The fixed half of a lift-off hinge for an incubator's outer door. Datum: the hinge axis, at the top of this part, where a washer carries the door.

- The axis is 7 mm ahead of the cabinet's front and 4 mm outside its left side. The door's back is 14 mm ahead of the front.
- A 6 mm steel pin, 80 mm long, stays fixed in this part and stands 46 mm above it.
- Two M4 threads in the cabinet's front, 14.5 mm from the axis, 8 and 37 mm below the top.
- A door gasket begins 22.5 mm from the axis.
- Load: 150 N pulling the pin away from the cabinet, 24 mm above this part, and up to 200 N downward, from the door and a person leaning on it when open.
- 6,000 a year, for indoor use.

Knuckle and foot have the same outline along the whole axis, so one extruded bar, sawn into 45 mm lengths, gives the shape. I use aluminium 6063-T6.

The knuckle is 12 mm across. In the 14 mm between door and cabinet that leaves 1 mm on each side, and about 3 mm of wall around the pin. The bore is reamed to 5.97 mm, so the pin presses in and holds over 34 mm.

The foot is 3 mm thick and ends 21 mm from the axis, 1.5 mm short of the gasket. The pull acts above the leaf and tips it, so the upper screw's half takes 150 x 61 / 29 = 316 N and bends with 316 x 14.5 = 4,580 N mm. If 18 mm of the foot resists, that gives 170 MPa, close to the alloy's yield even before the 200 N downward, so it must be tested. The heel lies only 6.5 mm beyond the screws, so the upper one carries 316 x 21 / 6.5 = 1,020 N.

The model, in CadQuery:

```python
"""Case leaf."""

import math

import cadquery as cq

CLEAR = 4.5
DOOR_BACK = -14
HINGE = (-334, DOOR_BACK / 2)
KNUCKLE_R = 6
LEAF_L = 45
LEAF_W = 21
LEAF_T = 3
PIN_PRESS = 5.97
LEAF_HOLE = 14.5
LEAF_SCREWS = (8, 37)


bore = PIN_PRESS

foot = -HINGE[1]
mid = -KNUCKLE_R * math.sqrt(0.5)
part = (
    cq.Workplane("XY")
    .moveTo(0, KNUCKLE_R)
    .threePointArc((mid, mid), (KNUCKLE_R, 0))
    .lineTo(KNUCKLE_R, foot - LEAF_T)
    .lineTo(LEAF_W, foot - LEAF_T)
    .lineTo(LEAF_W, foot)
    .lineTo(0, foot)
    .close()
    .moveTo(0, 0)
    .circle(bore / 2)
    .extrude(-LEAF_L)
)
screws = (
    cq.Workplane("XZ", origin=(0, foot, 0))
    .pushPoints([(LEAF_HOLE, -z) for z in LEAF_SCREWS])
    .circle(CLEAR / 2)
    .extrude(LEAF_T, both=True)
)

result = part.cut(screws)
```
